Positions are from the centre of the case, with the spindle's axis vertical through it.

- The part keeps a sliding spindle from turning and ends its upward travel after 3.0 mm.
- It acts on a 2 mm steel pin that points rearward from the spindle. The pin's centre rests at 13.5 mm height and must be free there, as another stop ends the downward travel.
- The pin reaches 4.5 mm behind the spindle's axis.
- The case offers two round pockets, 6.5 mm in diameter, at 10.44 mm left and right and 20.49 mm up. They are open toward the case's centre and have a wall only on the far side. Each has an M2 hole in its floor, 3 mm behind the axis.
- A cover lies 6 mm behind the axis, and screw heads are 1.6 mm high.
- Between the pockets a boss 11 mm wide starts at about 20 mm height.
- Dry, indoor use; 8,000 a year.

A flat plate does both jobs with one slot, and at 8,000 a year it can be stamped. I use 0.8 mm brass. With a screw head it takes 2.4 mm of the 3 mm in front of the cover.

The slot is 2.1 mm wide, so the pin has 0.05 mm each side. Its top lies at 17.5 mm, where the pin's upper edge arrives after 3.0 mm. Its bottom is 0.55 mm below the resting pin, so the two stops never compete. A web of 1.8 mm above the slot takes the stop's load and ends at 19.3 mm, short of the boss.

Screws in 2.4 mm holes would let the plate shift 0.2 mm. Two rounded ears, 6.4 mm wide, therefore locate it in the pockets, sideways and upward. The pockets have no wall below, and a plate that sits 0.2 mm low would end the travel at 2.8 mm. It must therefore be pushed up against the pockets while the screws are tightened, which leaves it at most 0.05 mm high. All outside corners are rounded for the die.

The part in FreeCAD (millimetres):

```python
"""Slotted guide. X is to the right and Y up from the centre of the case; Z = 0 is the rear face, 3.8 mm behind the spindle's axis."""

import FreeCAD as App
import Part
from FreeCAD import Vector
from math import cos, radians, sin, tan

PLAY = 0.03  # taken off the ears' corner radius, so that a short flat stays between the roundings
STROKE = 2.5
OVERTRAVEL = 0.5
TRAVEL = STROKE + OVERTRAVEL
SCREW_HOLE = 2.4
PIN_D = 2
LUG_R = 23
GUIDE_POCKET_D = 6.5
GUIDE_ANGLES = (63, 117)
PIN_RISE = 13.5
GUIDE_T = 0.8
SLOT_W = 2.1
SLOT_PLAY = (SLOT_W - PIN_D) / 2
SLOT_ENDS = (PIN_RISE - 0.5, PIN_RISE + TRAVEL - SLOT_PLAY)
EAR_X, EAR_Y = LUG_R * cos(radians(GUIDE_ANGLES[0])), LUG_R * sin(radians(GUIDE_ANGLES[0]))
EAR_R = GUIDE_POCKET_D / 2 - SLOT_PLAY  # the guide is located by its ears in the case's pockets
GUIDE_HALF = [(4, 10, 3), (EAR_X + EAR_R, 18, 3), *[(EAR_X + x, EAR_Y + EAR_R, EAR_R - PLAY) for x in (EAR_R, -EAR_R)], (EAR_X - EAR_R, 19.3, 1)]


def polar(r, angle):
    return Vector(r * cos(radians(angle)), r * sin(radians(angle)), 0)


def lugs(angles):
    return [polar(LUG_R, a) for a in angles]


def mirrored(half):
    """A whole outline from its right half."""
    return half + [(-x, *rest) for x, *rest in reversed(half)]


def outline(corners):
    """A face through corners (x, y, radius of the rounding)."""
    points = [Vector(x, y, 0) for x, y, _ in corners]
    arcs = []
    for i, (x, y, radius) in enumerate(corners):
        corner = points[i]
        u = (points[i - 1] - corner).normalize()
        v = (points[(i + 1) % len(points)] - corner).normalize()
        half_angle = u.getAngle(v) / 2
        length = radius / tan(half_angle)
        middle = corner + (u + v).normalize() * (radius / sin(half_angle) - radius)
        arcs.append((corner + u * length, middle, corner + v * length))
    edges = []
    for i, arc in enumerate(arcs):
        edges.append(Part.LineSegment(arcs[i - 1][2], arc[0]).toShape())
        edges.append(Part.Arc(*arc).toShape())
    return Part.Face(Part.Wire(edges))


def slot(y1, y2, width):
    """A face along Y, with its end arcs centred at y1 and y2."""
    r = width / 2
    return Part.Face(Part.Wire([
        Part.LineSegment(Vector(r, y1, 0), Vector(r, y2, 0)).toShape(),
        Part.Arc(Vector(r, y2, 0), Vector(0, y2 + r, 0), Vector(-r, y2, 0)).toShape(),
        Part.LineSegment(Vector(-r, y2, 0), Vector(-r, y1, 0)).toShape(),
        Part.Arc(Vector(-r, y1, 0), Vector(0, y1 - r, 0), Vector(r, y1, 0)).toShape(),
    ]))


guide = outline(mirrored(GUIDE_HALF)).extrude(Vector(0, 0, GUIDE_T))
guide = guide.cut(slot(*SLOT_ENDS, SLOT_W).extrude(Vector(0, 0, GUIDE_T)))
for lug in lugs(GUIDE_ANGLES):
    guide = guide.cut(Part.makeCylinder(SCREW_HOLE / 2, GUIDE_T, lug))

result = guide
Part.show(result)
```
